- First layer of cushioning between a mesh jacket and the hard plates on the wearer's back.
- Inside: the jacket's back, curved about an upright axis at 261 mm radius, cloth 1 mm thick.
- Outside: a second pad, 190 x 270 mm with 40 mm corners and 5 mm thick, centred on this part. The plates are fixed to that pad, and the pad is sewn to this part.
- The plates should stand at least 9 mm off the jacket in all.
- Our sewing machine takes about 6 mm of padding and cloth together.
- The second pad must be supported right to its edge, even if it is placed a few millimetres off.
- Worn against sweat for an hour or two; 5 needed a year.

The plates need 9 mm of cushion and the pad above supplies 5, so this layer must add at least 4. The sewing machine sets the other limit: 6 mm less 1 mm of cloth leaves 5. I take 5 mm, which brings the plates 10 mm off the jacket. One 10 mm block would do the same cushioning but couldn't be sewn to the cloth by machine. Nor can the machine sew through both pads, which are 10 mm together, so the second pad is stitched to this one by hand, round its edge.

The outline is 200 x 280 mm, so 5 mm shows all round the second pad while both lie flat, and covers an error in placing it. Once they are curved, the border at the sides grows to nearly 7 mm, as the pad lies on the larger radius. The corners are 45 mm, which carries that border smoothly round the pad's 40 mm corners.

It is closed-cell EVA foam, which doesn't soak up sweat, cut flat by laser and curved warm to 261 mm, so that it lies on the back without springing away at its sides.

CAD program (build123d, mm):

```python
"""Back liner."""

import math
from build123d import *

FAR = 1000
CLOTH = 1
BACK_R = 260
BACK_PAD_T = 5
BACK_LINER = (200, 280, 45)


def drum(radius):
    """A long cylinder about z, with its seam at -x."""
    return Solid.make_cylinder(radius, 2 * FAR, Plane((0, 0, -FAR), x_dir=(-1, 0, 0), z_dir=(0, 0, 1)))


def outline(corners):
    """A flat face through corners (x, y, radius)."""
    with BuildSketch() as flat:
        with BuildLine():
            Polyline([c[:2] for c in corners], close=True)
        make_face()
        for x, y, radius in corners:
            if radius:
                fillet(flat.vertices().sort_by_distance((x, y, 0))[0], radius)
    return flat.face()


def oblong(width, height, radius):
    return tuple((x * width / 2, y * height / 2, radius) for x, y in ((-1, -1), (1, -1), (1, 1), (-1, 1)))


def curved(corners, inner, outer, laid):
    """An outline bent round the z axis at the radius laid, facing +x, between two radii; its edges are square to it."""
    edges = outline(corners).outer_wire().order_edges()
    near = 0.9 * inner * math.cos(max(abs(c[0]) for c in corners) / laid)
    ends = [Wire([Edge.make_spline([Vector(x, x * math.tan(p.X / laid), p.Y) for p in e.positions([k / 6 for k in range(7)])], parameters=list(range(7))) for e in edges]) for x in (near, outer + 1)]
    with BuildPart() as patch:
        add(Solid.make_loft(ends, ruled=True))
        add(drum(outer), mode=Mode.INTERSECT)
        add(drum(inner), mode=Mode.SUBTRACT)
    return patch.part


BACK_LINER_R = BACK_R + CLOTH
BACK_PAD_R = BACK_LINER_R + BACK_PAD_T

with BuildPart() as liner:
    add(curved(oblong(*BACK_LINER), BACK_LINER_R, BACK_PAD_R, BACK_LINER_R + BACK_PAD_T / 2))

result = liner.part
```
